The upturned wing tips of a survey drone each end in a winglet that cuts drag in cruise at 21 m/s; it may reach up to 200 mm beyond the tip's end face. That face is a symmetrical aerofoil, 138 mm long and 10.8 mm thick, its normal leaning 22° out from the vertical, with a slot 56.2 mm long, 4.2 mm wide and 10.5 mm deep centred 48 mm behind its nose. One part should fit left and right, 300 a year, stand 3.5 times the air load of steady cruise, and live with rain, sun and knocks in transport.

A symmetrical section throughout lets one part serve both sides. I make it 172 mm long, tapering from the tip's 138 x 10.8 mm to 46 x 2.9 mm at the end, and swept back.

The area is 0.017 m². At 270 Pa, a lift coefficient of 1 and a factor of 3.5, that is 16 N, acting about 74 mm from the root: 1.2 N m. A tongue 56 mm long and 4 mm thick goes 10 mm into the slot. Alone it would see 1.2 N m / 149 mm³ = 8 MPa, and the glued root face helps.

PA12 is tough enough for knocks, and sintering forms the taper, the tongue and the hollow without a tool. The inside is hollow for the first 110 mm, with walls a little over 1 mm. Further out the blade is under 7 mm thick, and solid.

Two 4 mm holes beside the tongue let the powder out. They open in the root face, so the joint closes them. White paint protects the outside.

CAD program (CadQuery, mm):

```python
"""Winglet. Symmetric, so it serves both sides; x runs from its root to its tip, y aft, with the root's nose at y = 754."""

import math
import cadquery as cq

SKIN = 1.1  # with BOND, half the trailing edge's thickness at the root
WALL = 1.3  # sintered fairings and hard points
BOND = 0.1  # glue line
LEAD_IN = 0.5  # chamfer of bores and spigots
WINGLET_L = 172
WINGLET = ((0, 754, 892, 10, 0), (WINGLET_L - 8, 880, 940, 4.5, 0), (WINGLET_L, 896, 942, 2.5, 0))  # above the bend
WINGLET_HOLLOW = 110
TONGUE = (802, 56, 4, 10)  # winglet's tongue: y, width, thickness, depth
SIDES = (1, -1)  # left, right


def foil_point(row, s, tail=SKIN + BOND):
    """(y, z) on an aerofoil (nose, tail, thickness, camber); s runs from -1 along the underside to 1 at the upper trailing edge."""
    nose, end, thick, camber = row
    u = s * s
    half = 5 * thick * (0.2969 * abs(s) - 0.126 * u - 0.3516 * u**2 + 0.2843 * u**3 - 0.1036 * u**4) + tail * u
    return nose + (end - nose) * u, 5.2 * camber * u * (1 - u) * (1 - u / 2) + math.copysign(half, s)


def foil(x, row, tail=SKIN + BOND):
    """An aerofoil's outline across the span at x."""
    points = [foil_point(row, k / 16, tail) for k in range(-16, 17)]
    return (
        cq.Workplane("YZ", origin=(x, 0, 0))
        .spline(points, parameters=list(range(len(points))))
        .close()
        .val()
    )


def foil_room(x, row, wall=WALL):
    """The hollow of a slender aerofoil, a wall inside it."""
    nose, tail, thick, camber = row
    return foil(x, (nose + 2.5 * wall, tail - 2 * wall, thick - 1.7 * wall, camber), SKIN + BOND - 0.85 * wall)


body = cq.Solid.makeLoft(
    [foil(row[0], row[1:], tail) for row, tail in zip(WINGLET, (SKIN + BOND, 0.7, 0.6))], True
)
hollow = cq.Solid.makeLoft(
    [
        foil_room(x, [a + (b - a) * x / WINGLET[1][0] for a, b in zip(WINGLET[0][1:], WINGLET[1][1:])])
        for x in (3, WINGLET_HOLLOW)
    ],
    True,
)
# lets the powder out
vents = (
    cq.Workplane("YZ", origin=(-1, 0, 0))
    .pushPoints([(TONGUE[0] + way * (TONGUE[1] / 2 + 3), 0) for way in SIDES])
    .circle(4 / 2)
    .extrude(7)
)
tongue = cq.Workplane("YZ").center(TONGUE[0], 0).rect(TONGUE[1], TONGUE[2]).extrude(-TONGUE[3])

winglet = (
    cq.Workplane(obj=body)
    .cut(cq.Workplane(obj=hollow))
    .cut(vents)
    .union(tongue)
    .faces("<X")
    .edges()
    .chamfer(LEAD_IN)
)

result = winglet
```
